Design the turning housing of a hub motor, which is also the tyre's rim. We need 160 a year. Distances run along the axle from the tyre's middle, outward positive.

The tyre's bead seat is 165 mm across, from -22 to 22. Inside sits a magnet ring, 146.9 mm across, from -13 to 13; it runs 0.5 mm from the fixed core. An outer bearing, 35 x 11 mm, starts at 23. A brake hub bears on a face at 23, with three M4 threads on a 60 mm circle.

At -22 comes a cover with a 146.9 mm spigot, 6 long, whose O-ring seals in the housing's bore from -20 to -18, and six M4 screws on 156. At 22 comes a tyre flange, 4 thick, bore 140.4, with eight M4 screws on 156. The valve's foot, 5.7 wide, lies 79.5 from the axis, outward from 9, midway between two of the flange's screws. A 40 mm trim pad sticks on at 37.5.

Loads: 400 N radial, 110 N sideways, 15 N m. Wet, with road salt.

The 0.5 mm air gap decides the process. Magnet seat, bearing seat and bead seat must run true to each other, so all three are turned in one chucking from 6061 bar. A casting would need the same cuts and a pattern as well.

The magnet seat is 147 mm, with a shoulder at 13 that stops the ring. Between it and the 165 mm bead seat stand 9 mm of metal, which leaves 2.5 mm on either side of the M4 threads.

The outer end is a 3 mm wall and a 46 mm boss with a blind bearing seat, so no shaft seal is needed there. But the three 4.5 mm holes for the brake hub's screws go right through the wall, and a dry screw head wouldn't keep salt water out of them. So the heads are bedded in polyurethane sealant, afresh each time the screws have been out. The seat is bored to 34.98 mm: the outer ring turns under the load and must sit tight.

A 140 mm pilot centres the tyre flange. A 6 mm notch takes the valve's foot and otherwise leaves the tyre's bed whole. The outside is painted against salt.

The model, in OpenSCAD:

```openscad
// Rotor shell. Rim bed and motor housing in one, with a blind seat for the outer bearing. The valve's foot fills the short notch at the bed's edge

$fn = 96;

CLEAR = 4.5;  // M4
PITCH = 0.7;  // M4
SEAT_D = 165;
RIM_HALF = 22;
RING_BORE = 140;
RING_SCREWS = 8;
MAGNET_D = 147;
MAGNET_HALF = 13;
OUTER_BEARING = [15, 35, 11];
SEAT_FIT = 0.02;
END_WALL = [23, 26];
RELIEF_D = 28;
BOSS_D = 46;
BOSS_Z = 37.5;
COVER_PCD = 156;
COVER_SCREWS = 6;
COVER_TAP = 12;
COVER_DRILL = 15;
VALVE_R = 79.5;
VALVE_NOTCH = [6, 9];
BRAKE_PCD = 60;
eps = 0.01;

// The room of a blind tapped hole, down from z = 0.
module tapped(d, thread, drilled) {
    core = (d - PITCH) / 2;
    rotate_extrude()
        polygon([[0, eps], [d / 2, eps], [d / 2, -thread], [core, -thread],
                 [core, -drilled], [0, -drilled - core / tan(70)]]);
}

// Places that lie half a pitch off +x.
module bolt_circle(pcd, count) {
    for (k = [0 : count - 1])
        rotate([0, 0, (k + 0.5) * 360 / count])
            translate([pcd / 2, 0, 0])
                children();
}

seat = SEAT_D / 2;
pilot = RING_BORE / 2;
bore = MAGNET_D / 2;
bearing = (OUTER_BEARING[1] - SEAT_FIT) / 2;
floor_z = END_WALL[0] + OUTER_BEARING[2];

// (radius, z) of the outer face from the boss down, of the rim, and of the bore from the open end.
face = [
    [BOSS_D / 2 - 1, BOSS_Z],
    [BOSS_D / 2, BOSS_Z - 1],
    [BOSS_D / 2, END_WALL[1] + 3],
    [BOSS_D / 2 + 3, END_WALL[1]],
    [pilot - 0.5, END_WALL[1]],
    [pilot, END_WALL[1] - 0.5],
    [pilot, RIM_HALF],
    [seat - 1, RIM_HALF],
    [seat, RIM_HALF - 1]
];
rim = [
    [seat, -RIM_HALF + 1],
    [seat - 1, -RIM_HALF]
];
inside = [
    [bore + 0.6, -RIM_HALF],
    [bore, -RIM_HALF + 1.5],
    [bore, MAGNET_HALF],
    [bore - 2, MAGNET_HALF],
    [bore - 2, END_WALL[0] - 6],
    [bore - 8, END_WALL[0]],
    [bearing + 0.5, END_WALL[0]],
    [bearing, END_WALL[0] + 0.5],
    [bearing, floor_z],
    [RELIEF_D / 2, floor_z],
    [RELIEF_D / 2, floor_z + 1]
];

module valve_notch() {
    translate([0, 0, VALVE_NOTCH[1]])
        linear_extrude(RIM_HALF)
            hull()
                for (x = [VALVE_R, VALVE_R + 10])
                    translate([x, 0])
                        circle(d = VALVE_NOTCH[0]);
}

difference() {
    rotate_extrude($fn = 360)
        polygon(concat([[0, BOSS_Z]], face, rim, inside, [[0, floor_z + 1]]));

    valve_notch();

    translate([0, 0, -RIM_HALF])
        mirror([0, 0, 1])
            bolt_circle(COVER_PCD, COVER_SCREWS)
                tapped(4, COVER_TAP, COVER_DRILL);

    translate([0, 0, RIM_HALF])
        bolt_circle(COVER_PCD, RING_SCREWS)
            tapped(4, COVER_TAP, COVER_DRILL);

    // right through the wall: the screws' heads are bedded in sealant
    translate([0, 0, END_WALL[1] - 5])
        bolt_circle(BRAKE_PCD, 3)
            cylinder(d = CLEAR, h = 5 + eps);
}
```
